We need a seal between the rear housing of a servo motor and its cover, good for IP51 at up to about 95 °C.

Both faces are 70 mm square with 8 mm corners, round an opening 63 mm square, but the housing's top is milled to 34.7 mm above the shaft axis, so its face ends 0.3 mm short there. With the shaft axis as origin, M3 screws stand at (±20, 30) and (±30, -21) mm. Each passes a boss of 3.8 mm radius that joins the nearest side wall. Metal stops of 2.2 mm radius round the screws, running out to that same side, hold the faces 0.8 mm apart.

In the middle of each side, a locating lug 8 mm wide stands inside the opening, its back 31.15 mm from the axis. The screw holes are not sealed themselves, so water that follows a screw must stay outside. 10,000 a year.

A flat seal with a fixed gap needs only the right thickness: 1 mm nitrile sheet in 0.8 mm is squeezed by 20 %. One stroke of a steel-rule die cuts the whole outline.

The seal passes inside the four screws, so their holes lie on the wet side. There it is notched from the edge to 2.4 mm radius, which clears the stops by 0.2 mm. An eye of 5.5 mm radius carries the strip round each notch, 3.1 mm wide. Only about 1.4 mm of that lies on the boss and seals, so these are the places to watch in the IP test.

Along the sides the strip is 3.5 mm wide, as wide as the rim; only at the housing's milled top is the rim 3.2 mm, and the strip stands 0.3 mm over it. Its inner edge clears the lugs by 0.35 mm, and they keep it in place while the cover goes on. At 95 °C nitrile is near its limit, so the gasket should be renewed when the cover comes off.

The part in build123d (millimetres):

```python
"""Cover gasket."""

from build123d import *

SIDE = 70
CORNER = 8
REAR_WALL = 3.5
REAR_INNER_CORNER = 4.5
COVER_SCREWS = [(-20, 30), (20, 30), (30, -21), (-30, -21)]
GASKET_T = 1
GASKET_NOTCH_R = 2.4
GASKET_EYE_R = 5.5


def boss_outline(spot, radius):
    """A boss that runs out into the nearest side wall."""
    way = (0 if spot[0] > 0 else 180) if abs(spot[0]) > abs(spot[1]) else (90 if spot[1] > 0 else 270)
    with BuildSketch() as outline:
        with Locations(Location((*spot, 0), (0, 0, way))):
            SlotCenterPoint((CORNER / 2, 0), (0, 0), 2 * radius)
    return outline.sketch


def gasket_outline():
    """It passes inside the four screws, so that their holes stay outside the seal."""
    with BuildSketch() as opening:
        RectangleRounded(SIDE - 2 * REAR_WALL, SIDE - 2 * REAR_WALL, REAR_INNER_CORNER / 2)
        with Locations(*COVER_SCREWS):
            Circle(GASKET_EYE_R, mode=Mode.SUBTRACT)
    with BuildSketch() as outline:
        RectangleRounded(SIDE, SIDE, CORNER)
        add(opening.sketch, mode=Mode.SUBTRACT)
        for spot in COVER_SCREWS:
            add(boss_outline(spot, GASKET_NOTCH_R), mode=Mode.SUBTRACT)
    return outline.sketch


with BuildPart() as gasket:
    extrude(gasket_outline(), GASKET_T)

result = gasket.part
```
